The front wall of a small robot's cover holds an ultrasonic ranger and lets a breadboard pass beneath it. Datum: centre line, and the base plate's top face, mm.

It is glued between two side walls 94 apart that stand 95 high. A loose lid lies on this wall, the side walls and a rear wall, and carries up to 2 N. The breadboard, 82.5 wide and 8.5 high, runs under it from outside to inside. Jumper leads cross its plane up to 35 high, within ±28.

The ranger's board (45 x 20, 8.5 g) hangs 2 in front, its middle 50.25 up. Its header sticks out 4 behind the board, between 34 and 43 up, and its leads go inside. It is held by two standoffs, 4 across flats, at ±20.5 and 58.25 up. They pass through the wall to a separate strip glued to its back, so the wall isn't clamped. Light weight counts. One a year, indoors.

Nothing clamps this wall, and it carries little more than 10 g and a share of the lid's load, so 3 mm foam board is enough, laser-cut to 94 x 95.

One opening serves the breadboard, the jumpers and the ranger's header. It is 86 wide up to the breadboard's top, which gives 1.75 a side, then narrows to 58 at 49 high. That top edge clears the header by 6 and the jumpers by 14, and leaves 6.7 of foam under the standoff holes. Narrowing it upward widens the foam at each side from 4 at the foot to 18 at the top. The 4 mm feet are weak alone and rely on their glue to the side walls.

The standoff holes are 5 mm, since a 4 mm hexagon measures about 4.6 over its corners.

CAD program (build123d, mm):

```python
"""Box front."""

from build123d import *

SIDES = (1, -1)  # left, right
ACRYLIC_T = 3
FOAM_T = 3  # paper-faced foam board
TYRE_D = 65
AXLE_Z = TYRE_D / 2
GEARBOX_W = 22.5
PLATE_Z = AXLE_Z + GEARBOX_W / 2
PLATE_TOP = PLATE_Z + ACRYLIC_T
BOX_W = 100
BOX_H = 98
BOX_IN, WALL_H = BOX_W - 2 * FOAM_T, BOX_H - FOAM_T
OPENING_TOP, OPENING_FOOT, OPENING_H = 58, 86, 49
BREAD_H = 8.5
RANGER_Z = 97
RANGER_HOLES = (41, 16)
RANGER_POST_HOLE = 5


def both(x, y):
    return [(side * x, y) for side in SIDES]


with BuildPart() as front:
    with BuildSketch():
        Rectangle(BOX_IN, WALL_H, align=(Align.CENTER, Align.MIN))
        Polygon((OPENING_FOOT / 2, 0), (OPENING_FOOT / 2, BREAD_H), (OPENING_TOP / 2, OPENING_H), (-OPENING_TOP / 2, OPENING_H),
                (-OPENING_FOOT / 2, BREAD_H), (-OPENING_FOOT / 2, 0), align=None, mode=Mode.SUBTRACT)
    extrude(amount=FOAM_T)
    with Locations(*both(RANGER_HOLES[0] / 2, RANGER_Z + RANGER_HOLES[1] / 2 - PLATE_TOP)):
        Hole(RANGER_POST_HOLE / 2)

result = front.part
```
